The front of a fire monitor's keypad needs a coloured face, so that its white keys stand out in smoke and poor light. It is bonded to a flat ABS lid, 65 × 115 mm, whose edges are rounded by about 1.2 mm. Lid screws sit in Ø6.4 wells at (±27.5, ±52.5) from the centre and must stay reachable.

Rubber keys come up through the lid and move when pressed:

- round, Ø10, at (0, 46), (-18, 17), (0, 17), (18, 17) and (0, 3);
- a 7 × 10 bar at (-18, 3);
- a fan at (18, 3), 10 mm wide at the top, 4 at the bottom and 7 high, plus 1 mm all round;
- arrows at (0, -18), (±15, -29) and (0, -40): triangles in a 10 mm circle, each pointing outward from the middle of the four, plus 1 mm all round.

The keys stand 3.6 mm above the lid's inner face; the lid is 2.5 mm thick. Two Ø5 lamps stand at (±16, 40). Wet gloves, rain and sun; 600 a year.

The keys stand only 1.1 mm above the lid, so the face must be thin or it will bury them. Polyester (PET) film, 0.3 mm thick, leaves them 0.8 mm proud, enough to feel through a glove. It is tough, takes no water and is cut flat from sheet with all its openings at once. Plain polyester yellows and turns brittle in the sun, so the film must be a UV-stabilised outdoor grade.

Every key and lamp gets its own opening, 0.3 mm larger all round. The keys then move without rubbing on the film's edge, and the lamps show undimmed.

The outline is 60 × 110 mm, 2.5 mm inside the lid's edge on every side. That keeps the bond on the flat and off the rounding, where a film would lift. The four corners are cut away on a 5.5 mm radius round the screws, so the lid can be opened without peeling anything.

The model, in FreeCAD:

```python
"""Key film."""

import math

import FreeCAD as App
import Part
from FreeCAD import Vector

KEYPAD = (65, 115, 30, 8, 2.5, 5, 3)
KEY_D, KEY_PLAY, FILM_T = 10, 0.3, 0.3
ROUND_KEYS = [(0, 46), (-18, 17), (0, 17), (18, 17), (0, 3)]
ARROW_KEYS = [((0, -18), 90), ((-15, -29), 180), ((15, -29), 0), ((0, -40), 270)]
JET_KEY, FOG_KEY, LAMPS = (-18, 3), (18, 3), [(-16, 40), (16, 40)]


def corners(size):
    length, width, radius = size[0], size[1], size[5]
    return [(x * (length / 2 - radius), y * (width / 2 - radius)) for x in (-1, 1) for y in (-1, 1)]


LAMP_D = 5


def polygon(at, points):
    points = [Vector(at[0] + x, at[1] + y, 0) for x, y in points]
    return Part.Face(Part.makePolygon(points + points[:1]))


def disc(at, radius):
    return Part.Face(Part.Wire(Part.makeCircle(radius, Vector(at[0], at[1], 0))))


def key_shapes(grow=0):
    """Five round keys, a bar for jet, a fan for fog and four arrows."""
    cornered = [
        polygon(JET_KEY, [(-2.5, -4), (2.5, -4), (2.5, 4), (-2.5, 4)]),
        polygon(FOG_KEY, [(-5, 3.5), (-2, -3.5), (2, -3.5), (5, 3.5)]),
    ]
    for at, angle in ARROW_KEYS:
        turns = [math.radians(angle + i * 120) for i in range(3)]
        cornered.append(polygon(at, [(5 * math.cos(a), 5 * math.sin(a)) for a in turns]))
    keys = [face.makeOffset2D(1 + grow) for face in cornered]
    return keys + [disc(at, KEY_D / 2 + grow) for at in ROUND_KEYS]


def key_windows():
    return key_shapes(KEY_PLAY) + [disc(at, LAMP_D / 2 + KEY_PLAY) for at in LAMPS]


def notched(length, width, notch):
    """A rectangle with its corners cut away round the keypad's screws."""
    outline = Part.makePlane(length, width, Vector(-length / 2, -width / 2, 0))
    return outline.cut([disc(at, notch) for at in corners(KEYPAD)])


film = notched(KEYPAD[0] - 5, KEYPAD[1] - 5, 5.5).cut(key_windows())

result = film.extrude(Vector(0, 0, FILM_T))
Part.show(result)
```
